A robot's hollow base is open at the front, and this part closes it against fingers and 1 mm wires. The opening has a recess 117 mm wide, 102 mm high from the table and 4 mm deep, with R3 upper corners; nothing may stand out of it or touch the table. Four blind M3 threads, 8 mm deep, lie in its floor at 54 mm either side of the middle, 6.5 and 97 mm above the table. A floor plate closes the base from below: it fills the recess's width but for 0.4 mm at each side, lies 0.4 to 3.4 mm above the table, and starts 0.2 mm behind the recess's floor. It carries no load, stays indoors, must match the painted base, and is needed 400 times a year. Motor leads at 311 V run behind it, so its screws must bond it to the earthed base.

With no load and a flat seat, a laser-cut sheet is enough. I use 3 mm DC01: it takes the whole head of a countersunk M3 screw, whose cone is 1.9 mm deep, and leaves the face 1 mm inside the recess.

The outline is 116.2 × 101.2 mm, which gives 0.4 mm of gap along all four edges, including above the table. That is under the 1 mm wire, and at the sides and top the recess floor lies behind the edge. The corners repeat the recess's R3. At the two lower ones the recess runs square to the table, so a wire of up to 1.5 mm can enter there, but the floor plate behind stops it.

The screw places are fixed by the base. At the sides their heads end 0.7 mm from the plate's edge, so the countersinks are cut in a jig rather than by eye. Powder coating gives the colour. The countersinks are masked for it, so that the screws' heads bear on bare steel and earth the plate.

The part in CadQuery (millimetres):

```python
"""Front plate, lying on its back: y = 0 is the table, z = 0 the recess's floor."""

import cadquery as cq

CLEAR = {3: 3.4, 4: 4.5, 5: 5.5, 6: 6.6, 8: 9}
SUNK_HEAD = {3: 6.72, 5: 11.2, 8: 17.92}
RECESS_W = 117
RECESS_H = 102
RECESS_R = 3
PLATE_T, PLATE_GAP = 3, 0.4
PLATE_SCREWS = [(y, z) for y in (-54, 54) for z in (6.5, 97)]


def countersunk(places, d=3):
    """For an ISO 10642 screw."""
    return places.cskHole(CLEAR[d], SUNK_HEAD[d], 90)


def end_plate(thickness):
    """The plate, with the gap left all round."""
    return (
        cq.Workplane("XY", origin=(0, RECESS_H / 2, 0))
        .rect(RECESS_W - 2 * PLATE_GAP, RECESS_H - 2 * PLATE_GAP)
        .extrude(thickness)
        .edges("|Z")
        .fillet(RECESS_R)
    )


plate = countersunk(
    end_plate(PLATE_T)
    .faces(">Z")
    .workplane(origin=(0, 0, PLATE_T))
    .pushPoints(PLATE_SCREWS)
)

result = plate
```
